This tray carries a lift-out screen and is shaken to sift beach sand. Datum: the front edge of its floor, on the underside.

Three 25 mm cross tubes lie against the underside at 274, 330 and 554 mm; drive and suspension act through them. The screen is 379 mm wide and rests along its two sides. At the rear its last face slopes down at 63° to the floor, and three M6 screws hold it there, 929 mm back and 14 below the datum, at the middle and 130 either side.

Drive rods swing 200 mm from the centreline, and 2 mm reinforcing plates must still fit outside the tray. It shakes 400 times a minute at 1.9 g across the floor, with 30 kg of wet sand on the screen. Sand must fall straight through, and cans must not roll off sideways. 20 a year.

Sand and salt would strip any paint, so the tray is 1.5 mm stainless, laser-cut and folded. Outside it is 386 mm wide, which leaves 5 mm to the rods once the plates are on. Inside, the screen has 2 mm each side.

Most of the floor only blocks sand, so I cut four openings, 346 mm wide. What remains is a narrow strip at each end, a 20 mm ledge along each side for the screen, and a 20 mm band over each cross tube, which is welded to it. With sand aboard the floor sees about 30 x 9.81 x (1.9 + 1), or 850 N, and the ledges take it close to the walls.

The walls are 90 mm high to keep cans in, with their corners cut back at both ends. At the rear a 30 mm lip folds down at the screen's own 63°. It has three 8.7 mm holes for clinch nuts, because 1.5 mm of sheet won't hold a thread.

The model, in FreeCAD:

```python
"""Sieve tray."""

import math
import FreeCAD as App
import Part
from FreeCAD import Vector


def step(point, length, angle, across=0):
    """A point so far along a direction in a plane, and so far to the left of it."""
    a = math.radians(angle)
    return (point[0] + length * math.cos(a) - across * math.sin(a),
            point[1] + length * math.sin(a) + across * math.cos(a))


def bearing_to(a, b):
    return math.degrees(math.atan2(b[1] - a[1], b[0] - a[0]))


TRAY_L = 905
TRAY_HALF = 193
TRAY_H = 90
TRAY_T = 1.5
TRAY_LEDGE = 20
TRAY_LIP = 30
LINK_SS = (274, 554)
ROD_S = 330
SCREEN_T = 1
TREAD = 60
RISER = 30
TREADS = 14
FIRST_CREST = 36
TREAD_ANGLE = bearing_to((0, 0), (TREAD, RISER))
VALLEY = TRAY_T + SCREEN_T * (2 - math.sin(math.radians(TREAD_ANGLE)) - math.cos(math.radians(TREAD_ANGLE)))  # its rounded folds rest on the tray's ledges
CRESTS = [(FIRST_CREST + k * math.hypot(TREAD, RISER), VALLEY + TREAD * math.sin(math.radians(TREAD_ANGLE))) for k in range(TREADS)]
SCREEN_SCREW_XS = (-130, 0, 130)
SCREEN_SCREW_DROP = 48


def drills(places, d, depth):
    """Drills that go so deep into the face at each place."""
    return [Part.makeCylinder(d / 2, 2 * depth, Vector(0, 0, -depth)).transformed(place.toMatrix()) for place in places]


def fold_bottom(shape, z, r):
    """Round the two long bottom edges, at height z."""
    edges = [e for e in shape.Edges if abs(e.CenterOfMass.z - z) < 1e-3 and e.Length > TRAY_L - 1]
    return shape.makeFillet(r, edges)


SCREEN_SEAT = step(CRESTS[-1], SCREEN_SCREW_DROP, TREAD_ANGLE - 90, -SCREEN_T)  # under the last riser, where the screws hold it on the tray's lip
SCREEN_SCREWS = [App.Placement(Vector(x, *SCREEN_SEAT), App.Rotation(Vector(1, 0, 0), TREAD_ANGLE - 90)) for x in SCREEN_SCREW_XS]

fold = step(SCREEN_SEAT, (TRAY_T - SCREEN_SEAT[1]) / math.cos(math.radians(TREAD_ANGLE)), TREAD_ANGLE + 90)
leg = [(TRAY_H, 100, TRAY_L - 45), (48, 76, TRAY_L), (10, 0, TRAY_L), (0, 0, TRAY_L)]
bands = [5, *sorted((*LINK_SS, ROD_S)), TRAY_L + 5]

# floor and side walls, folded with inside radius TRAY_T
points = [Vector(-TRAY_HALF, front, z) for z, front, rear in leg]
points += [Vector(-TRAY_HALF, rear, z) for z, front, rear in reversed(leg)]
outside = Part.Face(Part.makePolygon(points + points[:1])).extrude(Vector(2 * TRAY_HALF, 0, 0))
inside = Part.makeBox(2 * (TRAY_HALF - TRAY_T), TRAY_L + 20, TRAY_H, Vector(TRAY_T - TRAY_HALF, -10, TRAY_T))
tray = fold_bottom(outside, 0, 2 * TRAY_T).cut(fold_bottom(inside, TRAY_T, TRAY_T))

# rear lip, folded down square to the treads
lip_half = TRAY_HALF - TRAY_LEDGE + 10
centre = (fold[0] - 2 * TRAY_T * math.tan(math.radians(90 - TREAD_ANGLE) / 2), -TRAY_T)
outer, inner = [[Vector(-lip_half, *step(centre, radius, angle)) for angle in (TREAD_ANGLE, (TREAD_ANGLE + 90) / 2, 90)]
                for radius in (2 * TRAY_T, TRAY_T)]
tip_outer = Vector(-lip_half, *step(fold, TRAY_LIP, TREAD_ANGLE - 90))
tip_inner = Vector(-lip_half, *step(fold, TRAY_LIP, TREAD_ANGLE - 90, -TRAY_T))
end_top = Vector(-lip_half, TRAY_L - 5, TRAY_T)
end_bottom = Vector(-lip_half, TRAY_L - 5, 0)
profile = Part.Wire([
    Part.LineSegment(tip_outer, outer[0]).toShape(),
    Part.Arc(*outer).toShape(),
    Part.LineSegment(outer[2], end_top).toShape(),
    Part.LineSegment(end_top, end_bottom).toShape(),
    Part.LineSegment(end_bottom, inner[2]).toShape(),
    Part.Arc(*reversed(inner)).toShape(),
    Part.LineSegment(inner[0], tip_inner).toShape(),
    Part.LineSegment(tip_inner, tip_outer).toShape(),
])
lip = Part.Face(profile).extrude(Vector(2 * lip_half, 0, 0))
tray = tray.fuse(lip).removeSplitter()

# openings between the cross bands
openings = []
for front, rear in zip(bands, bands[1:]):
    opening = Part.makeBox(2 * (TRAY_HALF - TRAY_LEDGE), rear - front - 20, 3 * TRAY_T,
                           Vector(TRAY_LEDGE - TRAY_HALF, front + 10, -TRAY_T))
    openings.append(opening.makeFillet(12, [e for e in opening.Edges if e.BoundBox.ZLength > TRAY_T]))

tray = tray.cut(openings + drills(SCREEN_SCREWS, 8.7, 3))

result = tray.removeSplitter()
Part.show(result)
```
